A light fabric glove on the healthy left hand carries a sensor in its palm. The glove is a sewn tube, so on a slim wrist it is loose and the sensor wanders. This part takes up the slack.

Datum: the middle of the wrist edge, on the palm side; x runs toward the thumb, y toward the fingers.

- The palm is flat from x = -35 to 35. Its fabric has a looped face.
- An edge binding covers y = 0 to 6.
- The thumb's sleeve is sewn on the palm from x = 21 outward, between y = 22 and 62.
- The sensor pocket begins beyond y = 65.
- The pull is that of two fingers tightening a tuck.
- It is worn on skin, and is adjusted by the weak hand or a helper.
- One a glove, 30,000 a year.

A strap that is sewn at one end and gripped at the other can draw a tuck in the cloth and hold it, as far as the gripped end has free palm to move along. The palm fabric takes hooks, so plain hook tape does it without a buckle, which weak fingers could not work. It is 1 mm thick and cut on a steel-rule die.

The strap is 22 mm long and 25 mm wide. With no tuck drawn, it lies from x = -34 to -12 and from y = 8 to 33. That keeps it 2 mm off the wrist binding and 33 mm short of the thumb sleeve's seam, and well away from the sensor.

It is that short because each millimetre of tuck moves the free end a millimetre further toward the thumb. The glove is 2 x 70 + 3.14 x 11 = 175 mm round inside, and a slim wrist about 145 mm, so some 30 mm must be taken up. A 30 mm tuck brings the free end to x = 18, still 3 mm short of the sleeve. A strap of 52 mm would lie there with no tuck drawn, and meet the sleeve after 3 mm.

The end at x = -34 is square, which gives a straight seam across the full width. The free end has corners of 10 mm radius, so it has no point to catch on a sleeve. How well its 5 cm2 of hooks hold after repeated use is to be tested on the glove's own fabric.

The model, in CadQuery:

```python
"""Mirror glove strap. y = 0 is its edge toward the wrist, 8 mm from the glove's wrist edge; z = 0 is its hooked face, which lies on the palm, and z runs into the hand."""

import cadquery as cq

LINING = 1  # stretch knit of the mirror glove's pocket and thumb, and hook tape

# hook tape that takes up slack at the wrist, on the palm side; a 30 mm tuck brings its free end to x = 18, short of the thumb sleeve
result = (
    cq.Workplane("XY")
    .polyline([(-34, 0), (-12, 0), (-12, 25), (-34, 25)])
    .close()
    .extrude(-LINING)
    .edges("|Z and >X")
    .fillet(10)
)
```
